This part holds a glass pane upright under a crane and lets the operator free it by hand. It is one of two hooks on a common shaft; this one also carries the handle.

Measure from the shaft's axis, x up and y away from the glass. The shaft's end is 20 mm across with two flats 17 mm apart, square to y. The hook catches a 20 mm bar centred at y = -62.5 and pulls it in +y with 12 kN at twice the rated load. As the frame swings upright, the bar comes from the glass side and must push the hook open.

The handle's M6 screw goes at (190, 42). A closing spring of 1.5 mm wire hooks in at (-12, -36). A fixed 10 mm screw head at (14.8, 28.4) must limit the swing to 20°. There is 10 mm of room sideways. Outdoors, 200 a year.

Hook, handle, spring lug and stop all lie in one plane, so a single laser-cut plate does every job. It is 8 mm thick, which leaves 2 mm in the gap.

The shank beside the bar decides the material. It is 21 mm wide and its middle stands 21.5 mm off the line of pull. Bending gives 12 kN × 21.5 mm / 588 mm³ = 439 MPa, and direct pull adds 71 MPa. Structural steel with a yield of 355 MPa would bend, so I choose 450 HB wear steel, which also resists the bar's rubbing.

A sloping ramp on the glass side of the nose rides over the bar and lifts the hook. The eye has flats with 0.2 mm of play, so the shaft turns both hooks together. The 22 mm wide handle and a short 12 mm horn stand on either side of the screw head and stop the swing both ways. The coating is zinc flake, because electroplating can embrittle steel this hard.

The model, in build123d:

```python
"""Tilt lever."""

import math
from build123d import *

def sin(degrees):
    return math.sin(math.radians(degrees))


def cos(degrees):
    return math.cos(math.radians(degrees))


TUBE = 60
FOOT_ANGLE = 49
LATCH_END_D = 20
LATCH_FLATS = 17
HOOK_T = 8
HOOK_BOSS_R = 22
HOOK_BACK = 32
HOOK_NOSE = 10
HOOK_PLAY = 1
CATCH_D = 20
CATCH_GAP = 1  # the bar rests in the hooks, this far from the sloping 60 mm tube that carries the shaft; pushed past upright, it frees them and stops on that tube
CATCH_DROP = ((TUBE + CATCH_D) / 2 + CATCH_GAP) / cos(FOOT_ANGLE)
TILT_GRIP, TILT_LEVER_W, LATCH_SWING = (190, 42), 22, 20
STOP_R, STOP_HEAD_D, HORN_W, HORN_L = 32, 10, 12, 31  # a screw head between the lever and its horn ends the swing both ways
STOP_ANGLE = math.degrees(math.atan2(TILT_GRIP[1], TILT_GRIP[0]) + math.asin((TILT_LEVER_W + STOP_HEAD_D) / 2 / STOP_R)) + LATCH_SWING
HORN_ANGLE = STOP_ANGLE + math.degrees(math.asin((HORN_W + STOP_HEAD_D) / 2 / STOP_R))
LUG, LUG_R, LUG_HOLE = (-12, -36), 5, 4


def corners_at(sketch, points):
    return [v for v in sketch.vertices() if any(math.dist((v.X, v.Y), p) < 0.01 for p in points)]


def hook_outline():
    """Catches the bar from the glass side; the ramp on the glass side of its nose lifts the hook as the frame comes upright"""
    throat, seat = CATCH_D / 2 + HOOK_PLAY, -CATCH_DROP - CATCH_D / 2
    brow = seat + CATCH_D + 6
    with BuildSketch() as outline:
        Polygon((-HOOK_BOSS_R, HOOK_BOSS_R), (-HOOK_BOSS_R, -HOOK_BOSS_R), (throat, brow), (throat, seat), (-HOOK_NOSE, seat),
                (-HOOK_NOSE, seat - 4), (16, seat - 26), (HOOK_BACK, seat - 4), (HOOK_BACK, brow), (HOOK_BOSS_R, HOOK_BOSS_R), align=None)
        fillet([v for v in outline.vertices() if v.Y > -HOOK_BOSS_R - 1], HOOK_BOSS_R - 2)
        fillet(corners_at(outline, [(throat, brow), (throat, seat), (16, seat - 26), (HOOK_BACK, seat - 4)]), 8)
        fillet(corners_at(outline, [(-HOOK_NOSE, seat), (-HOOK_NOSE, seat - 4)]), 1.5)
    return outline.sketch


def hook_eye():
    with BuildSketch() as eye:
        Circle(LATCH_END_D / 2 + 0.1)
        Rectangle(2 * LATCH_END_D, LATCH_FLATS + 0.2, mode=Mode.INTERSECT)
    return eye.sketch


with BuildPart() as lever:
    with BuildSketch():
        add(hook_outline())
        SlotCenterPoint(Vector(TILT_GRIP) / 2, TILT_GRIP, TILT_LEVER_W)
        SlotCenterPoint(Vector(LUG) / 2, LUG, 2 * LUG_R)
        horn = Vector(HORN_L * cos(HORN_ANGLE), HORN_L * sin(HORN_ANGLE))
        SlotCenterPoint(horn / 2, horn, HORN_W)
    extrude(amount=HOOK_T)
    extrude(hook_eye(), HOOK_T, mode=Mode.SUBTRACT)
    with Locations(LUG):
        Hole(LUG_HOLE / 2)
    with Locations(TILT_GRIP):
        Hole(6 / 2)

result = lever.part
```
